Through this door an operator reaches the loading place of a wet grinder, and watches it while the door is shut. It is the left one of a pair in an opening 728 x 690 mm, with 3 mm gaps all round and between the two. Datum is the opening's centre. Two hinges at heights ±260 mm have their axes 362.5 mm to the left; each takes three M5 screws 21 mm inward of its axis and 26 mm apart. The door lies flush with the wall and closes on a 6 mm foam seal whose face is 18.1 mm behind the wall's. A bow handle with two M6 screws 120 mm apart goes near the middle of the opening. A clear pane 216 x 546 mm is clamped behind the door. Spray reaches its inside. A strip 20 mm wide, welded behind the free rim, covers the gap to the right door, which shuts last; a lock at the top holds each door shut. Thirty are made a year.

The gaps give a leaf of 359.5 x 684 mm. It is a shallow tray of 1.52 mm DC01, laser cut, folded on all four sides and powder coated against the spray. The folds stiffen the thin sheet, and the rims at the top, bottom and hinge side do the sealing: at 20 mm deep they press 1.9 mm into the foam, about a third of its thickness. The folds stop 3 mm short of each corner, though, and left so, a slot 2.1 mm wide would stand open there and let spray run out past the seal. All four corners are therefore filled with weld, backed by a copper bar as the slot is wider than the sheet is thick, and dressed to the folds' own round before coating. The rim then runs round without a break.

The window is 160 x 490 mm with 25 mm corners. The pane then laps it by 28 mm on every side, enough for its clamping studs and a gasket.

Six 5.5 mm holes take the hinges. The handle's two holes lie 47.5 mm from the free edge, between window and rim, so the pull acts far from the hinges. The edges of window and rims are broken 0.2 mm, as hands meet them. Laser and press brake need no tools of their own at this number.

The part in build123d (millimetres):

```python
"""Left door. The origin is the middle of its face, 181.25 mm left of the opening's centre; y is up and z points outward."""

import math
from build123d import *

LEAF = 1.52
CLEAR = {3: 3.4, 4: 4.5, 5: 5.5, 6: 6.6, 8: 9, 10: 11, 12: 13.5, 16: 17.5}
EDGE_BREAK = 0.2  # cut edges that a hand meets; pieces too large to tumble are dressed at the bench
DOOR_GAP = 3
DOOR_DEPTH = 20
FRONT_W = 728
FRONT_H = 690
WINDOW_W = 160
WINDOW_H = 490
WINDOW_R = 25
FRONT_HINGES = (-260, 260)
HINGE_SCREW_U = 21
HINGE_SCREW_V = (-26, 0, 26)
HANDLE_U, HANDLE_PITCH = 49, 120


def circle(pcd, count, start=0.0):
    """Points evenly spaced on a pitch circle."""
    return [polar(pcd / 2, start + 360 * k / count) for k in range(count)]


def polar(radius, angle):
    return (radius * math.cos(math.radians(angle)), radius * math.sin(math.radians(angle)))


def about(centres, points):
    return [(cu + u, cv + v) for cu, cv in centres for u, v in points]


def leaf_size(width, height):
    """One of the two doors in an opening."""
    return (width - 3 * DOOR_GAP) / 2, height - 2 * DOOR_GAP


def leaf_offset(width):
    """From the middle of an opening to the middle of each door."""
    return (width - DOOR_GAP) / 4


CUT = Mode.SUBTRACT
ORIGIN = ((0, 0),)


def pad(w, h, z0, z1, at=ORIGIN, r=0.0, plane=Plane.XY, mode=Mode.ADD):
    with BuildSketch(plane.offset(z0)) as outline:
        with Locations(*at):
            RectangleRounded(w, h, r) if r else Rectangle(w, h)
    extrude(outline.sketch, z1 - z0, dir=plane.z_dir, mode=mode)


def window(w, h, z0, z1, at=ORIGIN, r=0.0, plane=Plane.XY):
    pad(w, h, z0, z1, at, r, plane, CUT)


def boss(d, z0, z1, at=ORIGIN, plane=Plane.XY, mode=Mode.ADD):
    with BuildSketch(plane.offset(z0)) as outline:
        with Locations(*at):
            Circle(d / 2)
    extrude(outline.sketch, z1 - z0, dir=plane.z_dir, mode=mode)


def holes(d, z0, z1, at=ORIGIN, plane=Plane.XY):
    boss(d, z0, z1, at, plane, CUT)


def folded(line, t, z0, z1, plane=Plane.XY, r=None):
    """Sheet bent along a line, with its metal on the left of it; the inside radius is one thickness unless given."""
    r = r or t
    near = [Vector(p) for p in line]
    ways = [(b - a).normalized() for a, b in zip(near, near[1:])]
    lefts = [Vector(-w.Y, w.X) for w in ways]
    far = [p + (a + b) * (t / (1 + a.dot(b))) for p, a, b in zip(near, lefts[:1] + lefts, lefts + lefts[-1:])]
    with BuildSketch(plane.offset(z0)) as section:
        Polygon(*near, *far[::-1], align=None)
        for k in range(1, len(near) - 1):
            turns_left = ways[k - 1].cross(ways[k]).Z > 0
            for corner, radius in ((near[k], r + t * turns_left), (far[k], r + t * (not turns_left))):
                fillet(section.vertices().sort_by_distance(corner)[0], radius)
    extrude(section.sketch, z1 - z0, dir=plane.z_dir)


def tray(w, h, depth, t, sides=(0, 90, 180, 270), r=None):
    """A panel with its face on z = 0 and flanges folded down on the given sides."""
    bend = t + (r or t)
    pad(w - 2 * bend, h - 2 * bend, -t, 0)
    for angle in sides:
        reach, length = (w / 2, h) if angle % 180 == 0 else (h / 2, w)
        across = Plane((0, 0, 0), x_dir=(*polar(1, angle), 0), z_dir=(*polar(1, angle + 90), 0))
        folded([(reach - 4 * t, 0), (reach, 0), (reach, depth)], t, bend - length / 2, length / 2 - bend, across, r)


def weld_corners(w, h, depth, t):
    """Fills the slots between a tray's folds with weld, dressed to the folds' own round."""
    bend, slant = 2 * t, math.sqrt(0.5)
    for angle, x, y in ((0, 1, 1), (90, -1, 1), (180, -1, -1), (270, 1, -1)):
        middle = (x * (w / 2 - bend), y * (h / 2 - bend), 0)
        with BuildSketch(Plane(middle, x_dir=(*polar(1, angle), 0), z_dir=(*polar(1, angle + 90), 0))) as section:  # the fold's own section
            with BuildLine():
                ThreePointArc((0, 0), (bend * slant, bend - bend * slant), (bend, bend))
                Polyline((bend, bend), (bend, depth), (t, depth), (t, bend))
                ThreePointArc((t, bend), (t * slant, bend - t * slant), (0, t))
                Line((0, t), (0, 0))
            make_face()
        revolve(section.sketch, Axis(middle, (0, 0, 1)), 90)


def cut_edges(sheet, t):
    """Where a sheet's two sides meet its outline, windows and slots; round holes are left out."""
    meeting = {}
    for face in sheet.faces():
        for edge in face.edges():
            if not edge.is_closed and abs(edge.length - t) > 0.01:
                meeting.setdefault(edge, []).append(face.normal_at(edge @ 0.5))
    return ShapeList(edge for edge, normals in meeting.items() if normals[0].dot(normals[-1]) < 0.5)


def break_edges(edges, size):
    """A size of 0 leaves them as the laser cuts them."""
    if size:
        chamfer(edges, size)


def hinge_holes(u, heights):
    return [(u, v + dv) for v in heights for dv in HINGE_SCREW_V]


def door_edges(door):
    """The rims of its flanges, and the openings in its face."""
    rims, *_, face = cut_edges(door, LEAF).group_by(Axis.Z)
    return [*rims, *face]


edge = EDGE_BREAK
side = -1
edge = edge

w, h = leaf_size(FRONT_W, FRONT_H)
with BuildPart() as door:
    tray(w, h, DOOR_DEPTH, LEAF)
    weld_corners(w, h, DOOR_DEPTH, LEAF)  # keeps spray from running out past the seal
    window(WINDOW_W, WINDOW_H, -LEAF, 0, r=WINDOW_R)
    holes(CLEAR[5], -LEAF, 0, hinge_holes(side * ((w + DOOR_GAP) / 2 - HINGE_SCREW_U), FRONT_HINGES))
    holes(CLEAR[6], -LEAF, 0, about([(side * (HANDLE_U - leaf_offset(FRONT_W)), 0)], circle(HANDLE_PITCH, 2, 90)))
    break_edges(door_edges(door), edge)

result = door.part
```
